- Pushes a robot's sprung bumper forward, and signals when something pushes it back.
- Datum: the pivot's axis at its shoulder. Outboard is to the left, z up.
- Pivot: 5.0 mm plastic post; a washer leaves 3.3 mm above the shoulder.
- Bumper: its inner wall is an arc of 150.3 mm radius, centred 131 mm behind and 23 mm inboard. It moves 4 mm back and 3 mm to either side. A 4.4 mm screw column stands against it, 28 mm outboard and 10 mm ahead.
- Compression spring: 5 mm outside, 4.2 mm inside, axis 15 mm outboard and 1.3 mm up. Its front end lies 3 mm behind the pivot and pushes forward with 1.2 N, rising to 2 N.
- Light barrier: upright beam 5.5 mm outboard and 22.5 mm behind. Its slot runs from z -0.5 to 3.7. The beam is blocked at rest and must open within 1 mm of bumper travel.
- Dry, dusty, no grease. 200,000 a year.

Three things act on one flat lever: bumper, spring and beam. I mould it 3 mm thick in acetal, which slides dry on both post and bumper.

The nose is 4 mm wide with a round end and touches the bumper 17 mm outboard, which keeps it about 1 mm clear of the screw column even when the bumper is pushed fully back and inward. The bumper's push has an effective arm of 13.7 mm there at rest, which grows as the lever turns, so 4 mm of travel turns it by some 15°.

The flag reaches 23.2 mm to the beam. It is 2 mm wide, so 1 mm of movement bares the beam's middle. At the bumper that is 1 × 13.7/23.2 = 0.6 mm. Near the pivot the flag widens to 3 mm.

A cross bar takes the spring, with a peg 3 mm wide that enters it by 3.5 mm. The peg is only 2.4 mm high, which centres it on the spring's axis. A 2.4 mm strut joins bar and nose into a triangle, so the spring's force does not bend the nose arm. The bore is 5.2 mm.

CAD program (FreeCAD, mm):

```python
"""Left bumper lever."""

import math

import FreeCAD as App
import Part
from FreeCAD import Vector


def polar(centre, reach, angle):
    return (centre[0] + reach * math.cos(math.radians(angle)), centre[1] + reach * math.sin(math.radians(angle)))


def bearing(a, b):
    return math.degrees(math.atan2(b[1] - a[1], b[0] - a[0]))


ORIGIN = (0, 0)
DRAFT = 1.0
WALL = 3.5
BODY_R = 154
SEAT = 20
LEVER_AT, LEVER_Z, LEVER_T, LEVER_POST, LEVER_TIP_X, LEVER_TIP_D = (23, 131), 30.5, 3, 5, 40, 4
LEVER_SPRING_X = 38
LEVER_SPRING_Y = (110, 128)
BARRIER_AT = (28.5, 97.5)
FLAG_AT = (BARRIER_AT[0], BARRIER_AT[1] + 11)
FLAG_W = 3


def slot(a, b, width, height):
    a, b = Vector(a[0], a[1], 0), Vector(b[0], b[1], 0)
    along = (b - a).normalize() * (width / 2)
    across = Vector(-along.y, along.x, 0)
    wire = Part.Wire([
        Part.Arc(a + across, a - along, a - across).toShape(),
        Part.LineSegment(a - across, b - across).toShape(),
        Part.Arc(b - across, b + along, b + across).toShape(),
        Part.LineSegment(b + across, a + across).toShape(),
    ])
    return Part.Face(wire).extrude(Vector(0, 0, height))


def lean(height, angle=DRAFT):
    return height * math.tan(math.radians(angle))


def side_r(z):
    return BODY_R - lean(z - SEAT)


def make_bumper_lever():
    """Its nose bears on the bumper, its flag stands in the light barrier."""
    reach = side_r(LEVER_Z + LEVER_T) - WALL - LEVER_TIP_D / 2
    nose = (LEVER_TIP_X - LEVER_AT[0], math.sqrt(reach**2 - LEVER_TIP_X**2) - LEVER_AT[1])
    seat = (LEVER_SPRING_X - LEVER_AT[0], LEVER_SPRING_Y[1] - LEVER_AT[1])
    flag = bearing(LEVER_AT, FLAG_AT)
    hub = Part.makeCylinder((LEVER_POST + 3.6) / 2, LEVER_T)
    lever = hub.multiFuse([
        slot(ORIGIN, nose, LEVER_TIP_D, LEVER_T),
        Part.makeBox(seat[0] + 3.2, 3, LEVER_T, Vector(0, seat[1], 0)),
        slot(ORIGIN, polar(ORIGIN, 11, flag), FLAG_W, LEVER_T),
        slot(ORIGIN, polar(ORIGIN, math.dist(LEVER_AT, FLAG_AT), flag), 2, LEVER_T),
        slot((seat[0], seat[1] + 1.5), (nose[0] - 2, nose[1] - 2), 2.4, LEVER_T),
        slot((seat[0], seat[1] + 1), (seat[0], seat[1] - 2), 3, LEVER_T - 0.6),
    ])
    lever = lever.cut(Part.makeCylinder((LEVER_POST + 0.2) / 2, LEVER_T))
    return lever.removeSplitter()


part = make_bumper_lever()

result = part.mirror(Vector(0, 0, 0), Vector(1, 0, 0))
Part.show(result)
```
